At the top of a sewer crawler's lift, one piece must hold the camera head and four lamps; 200 a year, under water to 8 m. From the head's roll axis on the front face: the head's socket, flange 55 and pilot 34 with six M3 on 48, sits 2.5 deep; two arms pivot on M6 studs in the side faces, 58 apart, 7 behind and 31.5 up; a fork 34 wide inside holds an 8 mm pin, 55 behind and 55 up. Lamps of 35 mm stand in pairs, 49 apart, 71.5 above and 55 below, each pair under a 110 × 53 frame with two M3 104 apart. The leads arrive through an M16 gland behind, 27 up. The lamps give off about 34 W, and a knock at the lens, 163 ahead, can reach 300 N upright with the arms fully up at 71°, or 100 N folded.

Head, lamps and three pivots all hang on this piece, and leads must run between them in the dry. I mill it from one block of 6061-T6, so there are no joints to seal between the parts, and the lamps' heat has solid metal to go into.

The middle is a plate 16 mm thick, and a spine behind makes it 22. Two rounded pods of 111 × 54 hold the lamps in rooms 10.6 deep, with one O-ring groove round each pair.

The fork's pin sits in a lug 33.8 wide with 4 mm of metal round it. A knock gives 300 N × 170 mm = 51 N m about the lower pivots. At full height the arms' lines are 53 mm apart, so the pin takes about 960 N: 960 / (8 × 33.8) = 3.6 MPa.

The leads run in holes drilled from the top and the bottom edge. Both mouths are tapped, M10 and M8, for plugs.

CAD program (build123d, mm):

```python
"""Carrier."""

from math import cos, radians, sin
from build123d import *

X, Y, Z = Vector(1, 0, 0), Vector(0, 1, 0), Vector(0, 0, 1)
SIDES = (-1, 1)  # right, left
CUT = Mode.SUBTRACT
DOWN = (Align.CENTER, Align.CENTER, Align.MAX)
PITCH = {2: 0.4, 2.5: 0.45, 3: 0.5, 4: 0.7, 5: 0.8, 6: 1, 8: 1.25, 10: 1.5, 12: 1.5, 16: 1.5, 18: 1, 28: 1, 30: 1.5, 33: 0.5}  # ISO metric
GROOVE_W = 2
GROOVE_DEPTH = 1.15
SEAL_LAND = 2.2
LEAD_IN = 0.4
POST_TAP = 10.2
SOCKET_D = 55
SOCKET_PCD = 48
SOCKET_PILOT = 34
SOCKET_BACK = 11
SOCKET_SEAL_D = 39
BASE_W = 58
SHAFT_AT = (63, 32.5)
FRONT_PIVOT_AT = (15, 9)
YOKE_W = 35
POST_STUD = 6
PIVOT_D = 8
BUSH_FLANGE = 0.5
CARRIER_T, CARRIER_PIVOT, CARRIER_WAIST, CARRIER_SEAT, SPINE_T, LUG_R = 16, (7, 31.5), 25, 2.5, 22, 8
CARRIER_GLAND_Z, PASSAGE_Y, CARRIER_ROOM, SPINE_END = 27, 9, 17, -20
CARRIER_HOLES, CARRIER_HOLE_D, CARRIER_SLOT = ((23.5, 22.5), (20.5, -23.5)), 6.2, (16.5, 40.5, 20, 6)
POD_Z, POD_BACK, POD_FLUTED, POD_FRONT, POD_L, POD_H = (71.5, -55), (28, 19), (10, 8), -3.5, 111, 54
FLUTE_D, FLUTE_DEPTH, FLUTE_STEP = 7, 2.2, 22.5
BEZEL_SCREW_X = 52
LAMP_X = 24.5
LAMP_D = 35
LAMP_DEPTH = 10.6
GLASS_D = 40
LAMP_SCREW_R = 13.5


def at(point, normal=Z, along=None):
    """A place whose z points out of the face."""
    return Plane(origin=point, z_dir=normal, x_dir=along).location


def polar(r, angle):
    return r * cos(radians(angle)), r * sin(radians(angle))


def ring(pcd, count, z=0, start=0):
    return [Pos(*polar(pcd / 2, start + 360 * k / count), z) for k in range(count)]


def front_plane(y):
    """Sketch plane with x across and z up, facing forward."""
    return Plane.XZ.offset(-y)


SOCKET_SCREWS = ring(SOCKET_PCD, 6)
CARRIER_SOCKET = at((0, CARRIER_SEAT, 0), -Y, X)
LUG_AT = tuple(c + a - b for c, a, b in zip(CARRIER_PIVOT, SHAFT_AT, FRONT_PIVOT_AT))
LAMP_TURN = (180, 0)


def drill(places, d, depth):
    with Locations(*places):
        Cylinder(d / 2, depth, align=DOWN, mode=CUT)


def tap(places, m, depth):
    """A blind thread, with the tap drill's run-out under it."""
    drill(places, m, depth)
    drill(places, round(m - PITCH[m], 2), depth + 2 * PITCH[m])


def lead_in(places, d, size=LEAD_IN):
    with Locations(*places):
        Cone(d / 2, d / 2 + size, size, align=DOWN, mode=CUT)


def seat(places, d, depth):
    drill(places, d, depth)
    lead_in(places, d)


def grown(sketch, by):
    edge = sketch.faces()[0].outer_wire()
    return edge.offset_2d(by) if by else edge


def rounded_box(w, y0, y1, r):
    with BuildSketch() as sketch:
        with Locations((0, (y0 + y1) / 2)):
            RectangleRounded(w, y1 - y0, r)
    return sketch.sketch


def disc(d):
    with BuildSketch() as sketch:
        Circle(d / 2)
    return sketch.sketch


def pocket(sketch, places, depth):
    for place in places:
        extrude(sketch.moved(place), amount=depth, dir=-Plane(place).z_dir, mode=CUT)


def groove(room, places, land=0):
    """An O-ring's groove, that far outside the edge of the sketch."""
    band = Face(grown(room, land + GROOVE_W / 2), [grown(room, land - GROOVE_W / 2)])
    pocket(band, places, GROOVE_DEPTH)


def pod_seal_line():
    with BuildSketch() as line:
        SlotCenterToCenter(2 * LAMP_X, GLASS_D + 2 * SEAL_LAND + 0.6)
    return line.sketch


TOP_LUG_W = YOKE_W - 2 * BUSH_FLANGE - 0.2


def flutes(points, y0, y1):
    drill([at((x, y1, z), Y) for x, z in points], FLUTE_D, y1 - y0)


LAMPS = [Pos(s * LAMP_X, 0, -LAMP_DEPTH) * Rot(0, 0, angle) for s, angle in zip(SIDES, LAMP_TURN)]
LAMP_SCREWS = ring(2 * LAMP_SCREW_R, 3, 0, 60)[::2]

w, r, reach = BASE_W / 2, POD_H / 2, (POD_L - POD_H) / 2
upper, lower = POD_Z[0] - r, POD_Z[1] + r
with BuildPart() as carrier:
    with BuildSketch(front_plane(0)) as plate:
        half = [(w, POD_Z[0]), (w, 22), (w + 2.5, 12), (w + 2.5, -8), (CARRIER_WAIST, -23), (w + 9, lower - 6)]
        Polygon(*half[::-1], *[(-x, z) for x, z in half], align=None)
        with Locations(*[(0, z) for z in POD_Z]):
            SlotOverall(POD_L, POD_H)
        fillet([v for v in plate.vertices() if lower - 1 < v.Y < upper + 1], 4.5)
    extrude(amount=CARRIER_T, dir=Y)
    with BuildSketch(front_plane(CARRIER_T)) as spine:
        with Locations((0, POD_Z[0])):
            SlotOverall(POD_L, POD_H)
            Rectangle(TOP_LUG_W, POD_Z[0] - SPINE_END, align=(Align.CENTER, Align.MAX))
        fillet([v for v in spine.vertices() if abs(v.X) < TOP_LUG_W / 2 + 1], 6.5)
    extrude(amount=SPINE_T - CARRIER_T, dir=Y)
    flutes([(s * (w + 2.5 + FLUTE_D / 2 - FLUTE_DEPTH), z) for s in SIDES for z in (-9, 2, 13)], 3, CARRIER_T)
    for z, back, fluted in zip(POD_Z, POD_BACK, POD_FLUTED):
        with BuildSketch(front_plane(POD_FRONT)):
            with Locations((0, z)):
                SlotOverall(POD_L, POD_H)
        extrude(amount=back - POD_FRONT, dir=Y)
        spots = [polar(r + FLUTE_D / 2 - FLUTE_DEPTH, (k - 0.5) * FLUTE_STEP) for k in range(-2, 4)]
        flutes([(s * (reach + u), z + v) for s in SIDES for u, v in spots], fluted, back)
    with BuildSketch(Plane.YZ):  # lug
        with Locations(LUG_AT):
            Circle(LUG_R)
            Rectangle(LUG_AT[0] - SPINE_T, 2 * LUG_R, align=(Align.MAX, Align.CENTER))
    extrude(amount=TOP_LUG_W / 2, both=True)
    drill([at((TOP_LUG_W / 2, *LUG_AT), X)], PIVOT_D - 0.02, TOP_LUG_W)
    tap([at((s * w, *CARRIER_PIVOT), X * s) for s in SIDES], POST_STUD, POST_TAP)
    drill([at((s * x, 0, z), -Y) for s in SIDES for x, z in CARRIER_HOLES], CARRIER_HOLE_D, CARRIER_T)
    with BuildSketch(front_plane(0)):
        with Locations(*[(s * CARRIER_SLOT[0], CARRIER_SLOT[1]) for s in SIDES]):
            SlotOverall(*CARRIER_SLOT[2:])
    extrude(amount=CARRIER_T - 4, dir=Y, mode=CUT)
    drill([at((0, 0, 0), -Y)], SOCKET_D + 0.2, CARRIER_SEAT)
    seat([CARRIER_SOCKET], SOCKET_PILOT, SOCKET_BACK + 1)
    drill([CARRIER_SOCKET * Pos(0, 1.5)], SOCKET_PILOT - 4, CARRIER_ROOM)
    groove(disc(SOCKET_SEAL_D), [CARRIER_SOCKET])
    tap([CARRIER_SOCKET * p for p in SOCKET_SCREWS], 3, 7)
    pods = [at((0, POD_FRONT, z), -Y, X) for z in POD_Z]
    drill([p * Pos(s * LAMP_X, 0) for p in pods for s in SIDES], LAMP_D + 0.6, LAMP_DEPTH)
    for pod, back in zip(pods, POD_BACK):
        pocket(rounded_box(2 * LAMP_X - 16, -8, 8, 4.5), [pod], back - POD_FRONT - 4)
    groove(pod_seal_line(), pods)
    tap([p * Pos(s * BEZEL_SCREW_X, 0) for p in pods for s in SIDES], 3, 6)
    tap([p * q * screw for p in pods for q in LAMPS for screw in LAMP_SCREWS], 2, 4.2)
    top, bottom = Pos(0, PASSAGE_Y, POD_Z[0] + r), at((0, PASSAGE_Y, POD_Z[1] - r), -Z)
    drill([top], 8.5, POD_Z[0] + r)  # wire passages
    tap([top], 10, 7)
    drill([bottom], 6.8, r - POD_Z[1] - 8)
    tap([bottom], 8, 10)
    gland = [at((0, SPINE_T, CARRIER_GLAND_Z), Y)]
    tap(gland, 16, 8)
    drill(gland, 14.5, SPINE_T - PASSAGE_Y)

result = carrier.part
```
